A 10 kV load-break switch and its earthing switch share a frame of two upright plates joined by cross channels, which is lowered into the kiosk on slings; this is the plate on the handle side, 150 a year. With heights from the kiosk's underside and depths forward from the divider that carries the frame, the divider's M10 holes are at heights 520, 1070 and 1640 mm, 35 mm inward of the plate's outer face, and the channels reach 130 mm deep and 1780 high. Both shafts lie 75 deep, at heights 695 and 1470, in bearings with a 35 mm spigot and two M6 screws 64 apart, and arrive with their levers welded on; 16 mm spring pivots sit 75 deep at 435 and 1730, the upper one pushed away from its shaft with 2000 N, and a key-lock bracket needs two M6 threads 219 and 241 deep at height 658.

Shafts with levers on them can't be threaded through round holes. Each bearing seat is therefore a 35.2 mm slot, open at the front, and the bearing's two screws, tapped into the plate above and below, close it.

The plate is 6 mm S235, laser cut, 1380 high and 150 deep. One fold makes a 55 mm foot for the three M10 bolts, so the frame needs no welded brackets. Pivot and bearing sit in the same plate, which keeps the spring's 2000 N within it. Behind the slot 57 mm of web remain, and the force acts 46 mm in front of their middle: 2000 x 46 / 3250 + 2000 / 342 = 34 MPa in the plate's own plane. Sideways bending is still to be tested.

Only the key lock lies further forward. An ear 70 mm high carries it, just under the lower slot, so the rest of the plate stays narrow. A 14 mm hole near the top takes the sling.

The model, in build123d:

```python
"""Front cheek."""

from functools import cache
from itertools import pairwise
from math import cos, radians, sin
from build123d import *

SLING_HOLE = 14
SLIP = 0.2
HOLE_PLAY = 0.3
BOSS_D = 16
DIVIDER_Y = 580
CHEEK_T = 6
CHEEK_W = 150
CHEEK_FOOT = 55
CHEEK_Z = (400, 1780)
UNIT_BOLT_IN, UNIT_BOLT_Z, SLING_IN = 35, (520, 1070, 1640), 35
SHAFT_Y = 505
SWITCH_Z = 1470
EARTH_Z = 695
BEARING_D = 35
BEARING_BOLTS = 64
TOGGLE_REACH = 260
KEY_LOCK_REACH, KEY_LOCK_ANGLE = 87, 198  # from the earthing shaft
SECTOR_R = 35
SECTOR_ANGLES = (100, 150)
KEY_BRACKET_FOOT = 64
KEY_BRACKET_BOLTS = ((31, -10), (53, -10))
CHEEK_EAR_H = 70
CLEAR = {4: 4.5, 5: 5.5, 6: 6.6, 8: 9, 10: 11, 12: 13.5, 16: 17.5}
THROUGH = 4000
SIDES = (-1, 1)


def polar(r, angle, about=(0, 0)):
    return about[0] + r * cos(radians(angle)), about[1] + r * sin(radians(angle))


KEY_LOCK_AT = polar(KEY_LOCK_REACH, KEY_LOCK_ANGLE, (SHAFT_Y, EARTH_Z))
SECTOR_STOP = polar(SECTOR_R, SECTOR_ANGLES[1])[0]
KEY_BRACKET_HOLES = [(SECTOR_STOP - u, v) for u, v in KEY_BRACKET_BOLTS]
KEY_BRACKET_SEATS = [(KEY_LOCK_AT[0] + y, KEY_LOCK_AT[1] + z) for y, z in KEY_BRACKET_HOLES]


def drill(plane, d, spots, depth=None):
    """Holes square to the plane: through all, or to a depth along its normal."""
    with BuildSketch(plane) as holes:
        with Locations(*spots):
            Circle(d / 2)
    extrude(holes.sketch, amount=depth or THROUGH, both=not depth, mode=Mode.SUBTRACT)


def pierce(plane, size, spots):
    """Rectangular openings through all."""
    with BuildSketch(plane) as openings:
        with Locations(*spots):
            Rectangle(*size)
    extrude(openings.sketch, amount=THROUGH, both=True, mode=Mode.SUBTRACT)


def block(xs, ys, zs, mode=Mode.ADD):
    with Locations((sum(xs) / 2, sum(ys) / 2, sum(zs) / 2)):
        Box(*(abs(b - a) for a, b in (xs, ys, zs)), mode=mode)


def folded(plane, line, t, radii=None):
    """Section of sheet or bar bent along a middle line; the inside radius is one thickness unless given."""
    points = [Vector(p) for p in line]
    ways = [(b - a).normalized() for a, b in pairwise(points)]
    left = [Vector(-w.Y, w.X) for w in ways]
    out = [v * t / 2 for v in (left[0], *((a + b) / (1 + a.dot(b)) for a, b in pairwise(left)), left[-1])]
    with BuildSketch(plane) as section:
        Polygon(*[p - o for p, o in zip(points, out)], *[p + o for p, o in zip(points, out)][::-1], align=None)
        for k, r in enumerate(radii or [t] * (len(points) - 2), 1):
            inward = out[k] if ways[k - 1].cross(ways[k]).Z > 0 else -out[k]
            fillet(section.vertices().sort_by_distance(points[k] + inward)[0], r)
            fillet(section.vertices().sort_by_distance(points[k] - inward)[0], r + t)
    return section.sketch


def cheek():
    """Outer face on YZ, foot on XZ; the shafts drop into open slots.
    Z = 0 is the plate's lower end, 400 above the kiosk's underside; depths run forward from the divider, toward -Y."""
    y = SHAFT_Y - DIVIDER_Y
    extrude(folded(Plane.XY, [(CHEEK_T / 2, -CHEEK_W), (CHEEK_T / 2, -CHEEK_T / 2), (CHEEK_FOOT, -CHEEK_T / 2)], CHEEK_T), amount=CHEEK_Z[1] - CHEEK_Z[0])
    for z in (SWITCH_Z - CHEEK_Z[0], EARTH_Z - CHEEK_Z[0]):
        drill(Plane.YZ, BEARING_D + SLIP, [(y, z)])
        pierce(Plane.YZ, (CHEEK_W, BEARING_D + SLIP), [(y - CHEEK_W / 2, z)])
        drill(Plane.YZ, 6, [(y, z + s * BEARING_BOLTS / 2) for s in SIDES])  # tapped M6
    drill(Plane.XZ, CLEAR[10], [(UNIT_BOLT_IN, z - CHEEK_Z[0]) for z in UNIT_BOLT_Z])
    drill(Plane.YZ, SLING_HOLE, [(-SLING_IN, CHEEK_Z[1] - CHEEK_Z[0] - SLING_IN)])


@cache
def make_front_cheek():
    """The ear under the earthing shaft's slot carries the key lock."""
    with BuildPart() as part:
        cheek()
        tip, top = KEY_LOCK_AT[0] + SECTOR_STOP - KEY_BRACKET_FOOT - DIVIDER_Y, EARTH_Z - (BEARING_D + SLIP) / 2 - CHEEK_Z[0]
        block((0, CHEEK_T), (tip, -CHEEK_W), (top - CHEEK_EAR_H, top))
        drill(Plane.YZ, 6, [(y - DIVIDER_Y, z - CHEEK_Z[0]) for y, z in KEY_BRACKET_SEATS])  # tapped M6
        drill(Plane.YZ, BOSS_D + HOLE_PLAY, [(SHAFT_Y - DIVIDER_Y, z - CHEEK_Z[0]) for z in (SWITCH_Z + TOGGLE_REACH, EARTH_Z - TOGGLE_REACH)])
    return part.part


result = make_front_cheek()
```
